The tail of a wooden classroom car rides on a bought ball castor, hung below the floor panel. This part carries the castor. Sizes in mm, from the castor's centre.
- Castor: a press-in cup 18 across and 9.5 high, with a rim 22 across and 2 thick below the seat. The ball stands 6.5 below the seat.
- Floor panel: its underside must lie 21.5 above the ground for the car to stand level.
- Two spacers, 6 across and 12 long, stand between this part and the floor panel, 15 to the left and right. M3 screws with 5.6 mm heads pass up through them.
- Load: a child leaning on the tail puts 50 N up through the ball.
- The castor is fixed at the factory; pupils bolt the assembly on.
- Dry indoor use; 5,000 a year.

Height decides the thickness: 21.5 − 6.5 − 12 leaves 3 mm. That is a stock plywood sheet, and the laser cuts the whole part in one pass.

The 18.1 mm hole is 0.1 mm larger than the cup, for glue. The glue only keeps the castor from dropping out, since the load goes through its 22 mm rim into the plate's underside.

The plate is 26 mm wide, so wood extends at least 2 mm beyond the rim and two strips of nearly 4 mm remain beside the hole. Taking the load as a point in the middle, each spacer carries 25 N at 15 mm: 375 N·mm on 11.9 mm³ is 32 MPa at most. The rim spreads the load, so the true stress is lower: with the push even round a 20 mm circle, 25 N at 8.6 mm gives 18 MPa. Three-ply birch bears about 60 MPa along its face grain but only about 10 across it, so every plate must be cut from birch ply with the face grain along its 40 mm length. The program can't show this; the cutting drawing must.

Round ends make it 40 mm long, with 3.3 mm of wood outside each 3.4 mm screw hole. The screw heads clear the castor's rim by 1.2 mm.

The part in OpenSCAD (millimetres):

```openscad
// Castor plate.

$fn = 96;

THICK_SHEET = 3;  // plywood
M3_HOLE = 3.4;
CASTOR_PITCH = 30;
CASTOR_PLATE = [40, 26];
CASTOR_GLUE_GAP = 0.1;
CUP_D = 18;

module slot(size) {
    hull()
        for (side = [-1, 1])
            translate([side * (size.x - size.y) / 2, 0])
                circle(d = size.y);
}

module plate() {
    linear_extrude(THICK_SHEET)
        difference() {
            slot(CASTOR_PLATE);
            circle(d = CUP_D + CASTOR_GLUE_GAP);
            for (side = [-1, 1])
                translate([side * CASTOR_PITCH / 2, 0])
                    circle(d = M3_HOLE);
        }
}

plate();
```
